A floor-washing robot trails its squeegee from an upright kingpin. This part holds the kingpin's two bushes in the frame. Heights are in mm above the kingpin's shoulder.

1. The frame's cross beam is 6 mm plate, from 9 to 15, with a 30.4 mm hole. The part is welded into it.
2. The kingpin's journal is 15.9 mm across. Its clip groove begins at 35.1.
3. The bushes are 18 mm outside and 15 mm long, with flanges 24 mm across and 1 mm thick. One goes in from each end.
4. The kingpin turns 12° each way and needs a little end play.
5. A knock on the squeegee's end gives 1.8 kN sideways and about 110 N m of tilt at the beam.
6. It gets splashed. 300 a year.

The kingpin needs two bushes in line, so I make a plain sleeve and bore it right through in one chucking. S235 bar turns easily and welds to the beam.

The length follows from the kingpin. Between shoulder and groove there are 35.1 mm; less two 1 mm flanges and 0.7 mm of play, that leaves 32.4 mm. The bushes fill 30 mm of it, so they don't meet in the middle.

The outside is 30 mm, which drops into the beam's hole with 0.4 mm to spare for the weld. With the 18 mm bore the wall is 6 mm. Tilted by 110 N m, the sleeve sees 110,000 / 2,307 mm³ = 48 MPa, far below yield.

Each end of the bore has a 0.5 mm chamfer to lead its bush in. With one at the upper end only, the sharp lower edge could shave the bush that goes in from below. Heat from welding can pull the bore out of round, so it should be gauged before the bushes are pressed.

The part in OpenSCAD (millimetres):

```openscad
// Swivel boss, about the kingpin's axis. z is up from the floor; the kingpin's shoulder is at z = 187.

$fn = 96;

KINGPIN_HEAD = [34, 187];

BOSS_Z = [KINGPIN_HEAD[1] + 1.6, 221];
boss_d = 30;
bore_d = 18;
lead = 0.5;

BOSS_OUT = [
    [boss_d / 2 - lead, BOSS_Z[1]],
    [boss_d / 2, BOSS_Z[1] - lead],
    [boss_d / 2, BOSS_Z[0]]
];
BOSS_IN = [
    [bore_d / 2 + lead, BOSS_Z[0]],  // the chamfer for the bush that goes in from below
    [bore_d / 2, BOSS_Z[0] + lead],
    [bore_d / 2, BOSS_Z[1] - lead],
    [bore_d / 2 + lead, BOSS_Z[1]]
];
profile = concat(BOSS_OUT, BOSS_IN);

rotate_extrude()
    polygon(profile);
```
